- Job: the worktop of a slim kitchen cabinet, where a toaster or kettle is used.
- Datum: x from the middle, y from the front edges of the side walls.
- It lies on two side walls, 15 mm thick, with inner faces at x = ±180, from y = 0 to 360. A front rail, 15 mm thick, stands before them, from y = -15 to 0.
- Room: the gap in the kitchen is 450 wide; keep behind y = -30, where a steaming cooker stands when in use, and ahead of y = 400.
- Load: 100 N anywhere.
- Spilled water, steam, hot appliances, daily wiping: the upper face should have nothing that traps dirt.
- The buyer fits it once the walls and the front rail stand, reaching up from the open bay below.
- 3,000 a year.

Nothing may break the upper face, so every fastening comes from below. Four dowel holes, 12 mm deep, locate the board on the walls at y = 67 and 291. One cam bolt a side, at y = 167, draws it down; the buyer turns the cam from inside the bay.

The board is plywood, 22 mm thick, which leaves 10 mm above the holes. Over 375 mm between the walls' centres it sags 100 x 375³ / (48 x 5,000 x 350,000) = 0.06 mm.

It is 400 x 395 mm finished, sawn 398 x 393 for 1 mm edging all round. The front edge lies at y = -20: 5 mm past the front rail, so drips fall clear of it, and 10 mm short of the cooker's place. At the rear it reaches 15 mm past the walls.

The model, in OpenSCAD:

```openscad
// Top.

$fn = 96;

board_t = 15;
plate_t = 22;
band_t = 1;
width = 390;
top_w = 400;
top_d = 395;
top_front = 20;
inner_x = width / 2 - board_t;
side_x = inner_x + board_t / 2;
dowel_d = 6;
dowel_face = 12;
bolt_thread = 11;
bolt_pilot = 3.5;
top_cam_y = 167;
top_dowel_y = [67, 291];
hands = [-1, 1];
eps = 0.01;

module blind_hole(d, depth) {
    translate([0, 0, -eps])
        cylinder(d = d, h = depth + eps);
}

module top() {
    difference() {
        translate([-(top_w - 2 * band_t) / 2, band_t - top_front, 0])
            cube([top_w - 2 * band_t, top_d - 2 * band_t, plate_t]);

        for (h = hands) {
            for (y = top_dowel_y)
                translate([h * side_x, y, 0])
                    blind_hole(dowel_d, dowel_face);

            translate([h * side_x, top_cam_y, 0])
                blind_hole(bolt_pilot, bolt_thread + 1);
        }
    }
}

top();
```
